In an eight-channel pipette, this rod passes the thumb's stroke to the bar that carries the pistons, and keeps that bar level. Heights count from the bar's hub face.

- Bar: M4 thread, 8.7 mm deep, in a hub of 6.2 mm diameter. Its outer pistons are 31.5 mm from the axis and may tilt out of level by 0.02 mm at most.
- Guide bush: 5.00 mm bore from 1.3 to 28.8 mm, 6.6 mm outside.
- Plunger rod: a flat end of 3 mm presses at 48.8 mm. The pushrod turns under it with the tip row.
- Travel: 15.5 mm down, 0.25 mm up.
- Return spring: 7.0 mm inside, 8.4 mm outside, round the bush. It pushes up at 46.8 mm, with 9.1 N at full travel.
- Room round the head: 10.2 mm bore.
- Seal drag: 2.2 N, estimated.
- Greased; steam at 121 °C.

Quantity: 10,000 a year.

Level pistons depend on the fit in the bush. The limit of 0.02 mm at the outer pistons allows 0.02 × 27.5 / 31.5 = 0.0175 mm of play over the bush's 27.5 mm. A shank of 4.985 mm would have 0.015 mm of play at exact sizes, which leaves 0.0025 mm for the tolerances of bore and shank together, too little for grinding and reaming. The shank is therefore ground to 4.991 ± 0.002 mm, and the bush's designer is asked to hold the bore, plating included, to 5.000 to 5.006 mm. The play is then 0.007 to 0.017 mm, and the tilt at most 0.017 / 27.5 × 31.5 = 0.0195 mm, inside the limit.

The shank ends in a shoulder above the M4 thread. The shoulder seats on the hub, so that it and not the thread sets the bar's height and squareness. The bar's thread starts at the hub face and is only 3.24 to 3.42 mm wide inside. A plain neck, left at the 3.55 mm from which the thread is rolled, would be 0.13 to 0.31 mm too thick to enter it, and would hold the shoulder off the hub. So a groove 2.9 mm in diameter and 1.5 mm wide is turned under the shoulder, which leaves 7.2 mm of thread.

At the top, a hexagon of 8 mm across flats takes a spanner, the plunger's push and the spring. Its corners measure 9.2 mm and clear the 10.2 mm bore. Below it a 6.6 mm spigot centres the spring. The spigot is only 1.5 mm long, which leaves 1 mm above the bush at full travel.

The rod is cold headed from stainless wire, which withstands steam. Head and spigot need 162 / 19.6 = 8.3 mm of wire, 1.7 diameters, which can be upset without buckling. The groove is turned before the thread is rolled.

The part in OpenSCAD (millimetres):

```openscad
// Pushrod. Its origin lies at the shoulder that bears on the bar.

$fn = 96;

HANDLE_Z = 128.5;
ROD_Z = 5;
BAR_Z = 76;
BAR_HUB = 8.7;
BUSH_BORE = 5;
BUSH_D = 6.6;
// a hexagon head, and a spigot that centres the spring
PUSHROD_D = BUSH_BORE - 0.009;  // ground, within 0.002 either way
PUSHROD_HEAD = [8, 2];
PUSHROD_SPIGOT = 1.5;
// M4, rolled
PUSHROD_THREAD = 4;
PUSHROD_PITCH = 0.7;
PUSHROD_GROOVE = [2.9, 1.5];  // diameter and width; lets the shoulder seat on the hub
PUSHROD_THREAD_L = BAR_HUB;
PUSHROD_L = HANDLE_Z + ROD_Z - BAR_Z - BAR_HUB;

eps = 0.01;

// The outline [radius, height] revolved about z.
module turned(points) {
    rotate_extrude() polygon(points);
}

module hexagon(across, z0, z1) {
    translate([0, 0, z0])
        cylinder(r = across / 2 / cos(30), h = z1 - z0, $fn = 6);
}

head = PUSHROD_HEAD[0];
thick = PUSHROD_HEAD[1];
r = PUSHROD_THREAD / 2;
groove = PUSHROD_GROOVE[0] / 2;
groove_w = PUSHROD_GROOVE[1];

union() {
    turned([
        [0, -PUSHROD_THREAD_L],
        [r, -PUSHROD_THREAD_L],
        [r, -groove_w],
        [groove, -groove_w],
        [groove, 0],
        [PUSHROD_D / 2, 0],
        [PUSHROD_D / 2, PUSHROD_L],
        [0, PUSHROD_L]
    ]);
    translate([0, 0, PUSHROD_L - thick - PUSHROD_SPIGOT])
        cylinder(d = BUSH_D, h = PUSHROD_SPIGOT + eps);
    hexagon(head, PUSHROD_L - thick, PUSHROD_L);
}
```
